Two parallel plates, each 3 mm thick, form the hub of a spraying drone. Four of these pillars keep them 50 mm apart, face to face, in the places between the arms. At each end an M3 × 10 screw comes through a 3.4 mm hole in the plate, on the pillar's axis, and reaches 7 mm into it. Tightening pulls each screw with up to 1.5 kN; flight loads are small beside that, since the arm roots also tie the plates together. The hub is open to damp and spray mist. The shop needs 1,200 a year.

All that matters here is a true length and two sound threads, so this is a plain round pillar, turned from 6061-T6 and anodised against the damp.

The length is 50 mm, the gap itself. A diameter of 7 mm leaves 2 mm of metal round each M3 thread. After the 0.4 mm chamfers the end face is 6.2 mm across, and less the plate's 3.4 mm hole it has 21 mm² to bear on: 1,500/21 = 71 MPa, well under what either side can take.

Each thread is 8 mm deep, 1 mm more than the screw reaches, so the screw clamps the plate before it runs out of thread. The drill goes 1.5 mm deeper for the tap's lead. The two holes stay blind, with almost 30 mm of solid bar between them. Both ends are alike, so the pillar can't be fitted upside down.

The part in CadQuery (millimetres):

```python
"""Standoff."""

import math
import cadquery as cq

PITCH = {3: 0.5, 4: 0.7, 5: 0.8, 6: 1.0, 8: 1.25}  # ISO metric coarse
DECK_GAP = 50
STANDOFF_D, STANDOFF_THREAD = 7, 8


def tap_drill_depth(d, depth):
    return depth + 3 * PITCH[d]


def tapped(d, depth):
    """The room of a blind tapped hole, from z = 0 down."""
    core, floor = (d - PITCH[d]) / 2, -tap_drill_depth(d, depth)
    return (
        cq.Workplane("XZ")
        .polyline([
            (0, 0),
            (d / 2, 0),
            (d / 2, -depth),
            (core, -depth),
            (core, floor),
            (0, floor - core * math.tan(math.radians(31))),
        ])
        .close()
        .revolve(360, (0, 0, 0), (0, 1, 0))
    )


d = STANDOFF_D
length = DECK_GAP
thread = 3
depth = STANDOFF_THREAD

hole = tapped(thread, depth)

result = (
    cq.Workplane("XY")
    .circle(d / 2)
    .extrude(length)
    .edges("%CIRCLE")
    .chamfer(0.4)
    .cut(hole.translate((0, 0, length)))
    .cut(hole.rotate((0, 0, 0), (1, 0, 0), 180))
)
```
